- One of four plates that test the key in a padlock. It lets a steel stump pass only when the key has turned it 5.3° anticlockwise.
- Datum: pivot axis, with x toward the stump. Sizes in mm.
- Pivot: fixed 3.00 dowel.
- Stump at (19, 0): 5 along x, 2.28 across. It leaves toward +x on a 19.54 radius about (19, −19.54), with 0.2 of sideways play, and can wander 0.7 along x while locked.
- A key one step wrong puts the way out 0.9 off line, and must be stopped.
- At rest the plate lies on a rotor neck, 5.2 in diameter, at (7.0, −14.5), on the side facing 65°. The key pushes it off there.
- A return spring, a 0.3 × 1.3 steel strip, is carried by the plate near (19, −11.4) and bears on a dowel at (11.6, −30.5).
- The four plates share 6.5 of height.
- A forced wrong key presses the stump on it with 30 N.
- Yearly need: 2,000. Dry and indoors.

Loads are small: with a key one step wrong, as little as 0.2 mm of the stump's width catches the plate, which is 1.52 mm thick, and 30 N on that is 99 MPa. Half-hard brass sheet yields at some 300 MPa, so it is enough, and it slides well on steel. Four sheets of 1.52 mm leave 0.4 mm of the height free. I laser cut the outline and ream the pivot hole to 3.03 mm.

The stump rests in a pocket that runs from 15.8 to 22.5 mm from the pivot, which covers its wander. The pocket's inner side also stops the plate at 10.5° of lift.

The gate is cut 5.3° off the rest position and is 3.1 mm wide. It clears the stump by 0.2 mm on the inner side and 0.5 mm on the outer. Even with the stump's play added, that is 0.7 mm, less than the 0.9 mm of a wrong step. The gate is flared so that the returning stump finds it.

A straight belly lies on the neck. A slit 0.4 mm wide and 3 mm long takes the spring, and the lip beside it is pinched shut.

The model, in CadQuery:

```python
"""Middle lever."""

from math import acos, atan2, cos, degrees, hypot, radians, sin
import cadquery as cq


def polar(r, angle):
    return cq.Vector(r * cos(radians(angle)), r * sin(radians(angle)))


def heading(way):
    return degrees(atan2(way.y, way.x))


def turned(x, y, angle):
    return cq.Location(cq.Vector(x, y, 0), cq.Vector(0, 0, 1), angle)


def point(place, x, y):
    return (place * cq.Location(cq.Vector(x, y, 0))).toTuple()[0][:2]


ROTOR_AT = cq.Vector(0, -13)
SHEET = 1.52
PLATE = 2.28
TRACK_PLAY = 0.2
OVERRUN = 0.7
GUIDE_R = 18.2
STUMP_A = 203
STUMP_W = 5
STUMP_R = GUIDE_R + TRACK_PLAY + PLATE / 2
NECK_D = 5.2
ARM, LEVER_A = 19, STUMP_A - 90  # from the pivot to the stump, along the stump's way
PIVOT = polar(STUMP_R, STUMP_A) - polar(ARM, LEVER_A)
POCKET = (ARM - STUMP_W / 2 - OVERRUN, ARM + STUMP_W / 2 + 1)  # the levers clear the stump with all the shackle's play taken up
EYE_R = 3.2
HEAD_X = POCKET[1] + 3
HEAD_IN = -5.5
HEAD_OUT = 6
GATE_PLAY = 0.5
GATE_INNER_PLAY = 0.2  # the gate's inner side stops a step that is too high; its outer side leaves room for the key's play, which the springs take up
BELLY_A, BELLY_GAP, BELLY_W, OVERLIFT = -2, NECK_D / 2 + 0.03, 9, 10.5  # at rest the bellies lie on the rotor's neck
SLIT_AT, SLIT_L, SLIT_W, LIP_W = turned(19, -11.4, -125), 3, 0.4, 1.4  # the lip beside the slit is pinched onto the spring
STRIP_T = 0.3
DOWEL_SLIP = 3.03
BLADE_T = 2.1
STEM_W = 3.4
STEP_W = (3.9, 4.8, 5.3, 5.8)  # the blade's width for a guard, low, middle and high lever; a little narrow, to pass the keyhole


def lift(width):
    """The angle by which a step of the key turns its lever: a corner of the step bears as the stump enters, from either side."""
    rise = hypot(width - STEM_W / 2, BLADE_T / 2) - BELLY_GAP
    way = ROTOR_AT - PIVOT
    slant = radians(heading(way) - BELLY_A)
    return round(degrees(slant - acos(cos(slant) + rise / way.Length)), 1)


height = 2

# x runs from the pivot to the stump. The gate comes into the stump's way when the lever is lifted by its step
rotor_way = ROTOR_AT - PIVOT
rotor = turned(0, 0, -LEVER_A) * turned(rotor_way.x, rotor_way.y, BELLY_A)
belly = [point(rotor, -BELLY_GAP, side * BELLY_W / 2) for side in (-1, 1)]
mouth = [point(SLIT_AT, 0, y) for y in (-LIP_W - 1, LIP_W)]
gate_r = hypot(STUMP_R + PLATE / 2, STUMP_W / 2) + GATE_PLAY
inner_r = STUMP_R - PLATE / 2 - GATE_INNER_PLAY

lever = (
    cq.Workplane("XY")
    .polyline([
        polar(EYE_R, 215), *belly, *mouth,
        (HEAD_X, HEAD_IN), (HEAD_X, HEAD_OUT - 1.5), (POCKET[1], HEAD_OUT), (POCKET[0] - 2, HEAD_OUT), (0, EYE_R),
    ])
    .close()
    .extrude(SHEET / 2, both=True)
    .edges("|Z")
    .filter(lambda e: e.Center().x > 1)
    .fillet(0.6)
    .union(cq.Workplane("XY").circle(EYE_R).extrude(SHEET / 2, both=True))
)

# pocket: its inner end meets the stump at OVERLIFT
inner = [point(turned(0, 0, -OVERLIFT), x, -PLATE / 2) for x in (ARM / 2, HEAD_X)]
pocket = (
    cq.Workplane("XY")
    .circle(POCKET[1])
    .circle(POCKET[0])
    .extrude(SHEET, both=True)
    .intersect(
        cq.Workplane("XY")
        .polyline([*inner, (HEAD_X, HEAD_OUT), (ARM / 2, HEAD_OUT)])
        .close()
        .extrude(SHEET, both=True)
    )
    .intersect(cq.Workplane("XY").center(ARM, -STUMP_R).circle(gate_r).extrude(SHEET, both=True))
)

# gate, flared for the returning stump
gate_plane = cq.Plane(turned(0, 0, -lift(STEP_W[height])) * turned(ARM, -STUMP_R, 0))
gate = (
    cq.Workplane(gate_plane)
    .circle(gate_r)
    .extrude(SHEET, both=True)
    .union(
        cq.Workplane(gate_plane)
        .polyline([(0, 0), polar(gate_r, 78), polar(gate_r + 1, 70)])
        .close()
        .extrude(SHEET, both=True)
    )
    .cut(cq.Workplane(gate_plane).circle(inner_r).extrude(SHEET, both=True))
    .union(
        cq.Workplane(gate_plane)
        .polyline([polar(inner_r, 74), polar(inner_r - 1, 62), polar(gate_r, 72)])
        .close()
        .extrude(SHEET, both=True)
    )
    .intersect(cq.Workplane(gate_plane).rect(ARM, 2 * ARM, centered=False).extrude(SHEET, both=True))
)

slit = (
    cq.Workplane(cq.Plane(SLIT_AT))
    .moveTo(-SLIT_L, -STRIP_T / 2)
    .rect(SLIT_L + 1, SLIT_W, centered=False)
    .extrude(SHEET, both=True)
)

dowel = cq.Workplane("XY").circle(DOWEL_SLIP / 2).extrude(SHEET, both=True)

result = lever.cut(pocket).cut(gate).cut(slit).cut(dowel)
```
